In a spring-applied holding brake, this is the magnet that pulls a 68 mm steel armature back across a 0.15 mm gap. It also holds six compression springs, 4.8 mm outside and 12.65 mm long when the brake is closed, which press the armature away with 198 N together. When the current stops the armature must let go at once.

The front face rests on a bracket with a 65 mm seat, 3.5 mm deep, and three M3 screws reach 3.5 mm in on a 48 mm circle, at 60°, 180° and 300°. An 18 mm shaft turns inside. The coil's spool is a ring, 33.2 to 53.8 mm across and 15.1 long, with a 4.5 × 6 mm socket that points forward into a hole in the bracket, at 150° on a 43.5 mm circle. All angles run anticlockwise from the right, as seen from the rear. Three M3 screws on a 61 mm circle, at 90°, 210° and 330°, hold the friction plate and enter 8.15 mm. Braking torque is 3.4 N m, total length at most 22 mm, and 20,000 are made a year.

The body is a magnetic circuit, so it is soft iron powder, pressed with its coil window and sintered. Turning that window out of bar would waste nearly a third of the metal.

It is 68 mm across and 20 mm long, with a 15.5 mm deep window and a 4.5 mm floor that takes the bracket screws. A 64.9 mm pilot centres it. The 20 mm bore clears the shaft by 1 mm.

The springs stand in 5 mm pockets, 12.5 mm deep, in the outer pole. That puts them outside the coil, and leaves 1 mm of iron on either side, the thinnest places in the part. Powder doesn't fill walls under about 1.5 mm well, so the pockets must be drilled after sintering. Three threads for the plate screws lie between them on the same circle.

Both poles are ground in one holding, the inner one 0.03 mm lower. The armature lands on the outer pole only, and the gap left at the inner one weakens residual magnetism, so the springs can part them.

The part in CadQuery (millimetres):

```python
"""Brake body."""

import math
import cadquery as cq

CHAMFER = 0.5
THREADS = {2: (0.4, 1.6, 2.2), 2.5: (0.45, 2.05, 2.7), 3: (0.5, 2.5, 3.4), 4: (0.7, 3.3, 4.5)}
DRILL_POINT = 140
BRAKE_D, BRAKE_BORE, BRAKE_L = 68, 20, 20
BRAKE_PILOT_D = 64.9
BRAKE_PILOT_L = 4
WINDOW_IN, WINDOW_OUT, WINDOW_DEEP = 33, 54, 15.5
POLE_STEP = 0.03  # the inner pole is ground below the outer one, within 0.01, so that residual magnetism can't hold the armature against the springs
INNER_POLE_L = BRAKE_L - POLE_STEP
BRAKE_PCD, FIXING_PCD = 61, 48
SPRING_ANGLES = range(0, 360, 60)
SPACER_ANGLES, FIXING_ANGLES = (90, 210, 330), (60, 180, 300)
SPRING_POCKET = 5
SPRING_DEEP = 12.5
BRAKE_THREAD = 9
BRAKE_LEAD_R = (WINDOW_IN + WINDOW_OUT) / 4
BRAKE_LEAD_ANGLE = 150
BRAKE_LEAD_HOLE = 8


def turned_by(point, angle):
    c, s = math.cos(math.radians(angle)), math.sin(math.radians(angle))
    return (point[0] * c - point[1] * s, point[0] * s + point[1] * c)


def on_circle(diameter, angles):
    return [turned_by((diameter / 2, 0), a) for a in angles]


SPRINGS = on_circle(BRAKE_PCD, SPRING_ANGLES)
SPACERS = on_circle(BRAKE_PCD, SPACER_ANGLES)
FIXINGS = on_circle(FIXING_PCD, FIXING_ANGLES)
BRAKE_LEAD_AT = turned_by((BRAKE_LEAD_R, 0), BRAKE_LEAD_ANGLE)


def half_section(points):
    """The (r, z) profile of a round feature."""
    return cq.Workplane("XZ").polyline(points).close()


def drill_depth(size, thread):
    return thread + 3 * THREADS[size][0]


def tapped_hole(size, thread):
    """A blind tapped hole that runs from z = 0 down, with the drill's point."""
    r, deep = THREADS[size][1] / 2, drill_depth(size, thread)
    point = r / math.tan(math.radians(DRILL_POINT / 2))
    profile = half_section([(0, 0), (size / 2, 0), (size / 2, -thread), (r, -thread), (r, -deep), (0, -deep - point)])
    return profile.revolve(360, (0, 0, 0), (0, 1, 0))


def step(diameter, station, way, size=CHAMFER):
    """A chamfered outer corner of a round part; way is where the metal lies."""
    corner = [(diameter / 2 - size, station), (diameter / 2, station + way * size)]
    return corner[::way]


YOKE_T = BRAKE_L - WINDOW_DEEP
BRAKE_PILOT = [*step(BRAKE_PILOT_D, 0, 1), (BRAKE_PILOT_D / 2, BRAKE_PILOT_L), (BRAKE_D / 2, BRAKE_PILOT_L)]
BRAKE_POLES = [(BRAKE_D / 2, BRAKE_L), (WINDOW_OUT / 2, BRAKE_L), (WINDOW_OUT / 2, YOKE_T), (WINDOW_IN / 2, YOKE_T), (WINDOW_IN / 2, INNER_POLE_L), (BRAKE_BORE / 2, INNER_POLE_L)]

body = (
    half_section([(BRAKE_BORE / 2, 0), *BRAKE_PILOT, *BRAKE_POLES])
    .revolve(360, (0, 0, 0), (0, 1, 0))
    .copyWorkplane(cq.Workplane("XY", origin=(0, 0, BRAKE_L)))
    .pushPoints(SPRINGS)
    .hole(SPRING_POCKET, SPRING_DEEP)
    .pushPoints(FIXINGS)
    .hole(3)
    .pushPoints([BRAKE_LEAD_AT])
    .hole(BRAKE_LEAD_HOLE)
)
for x, y in SPACERS:
    body = body.cut(tapped_hole(3, BRAKE_THREAD).translate((x, y, BRAKE_L)))

result = body
```
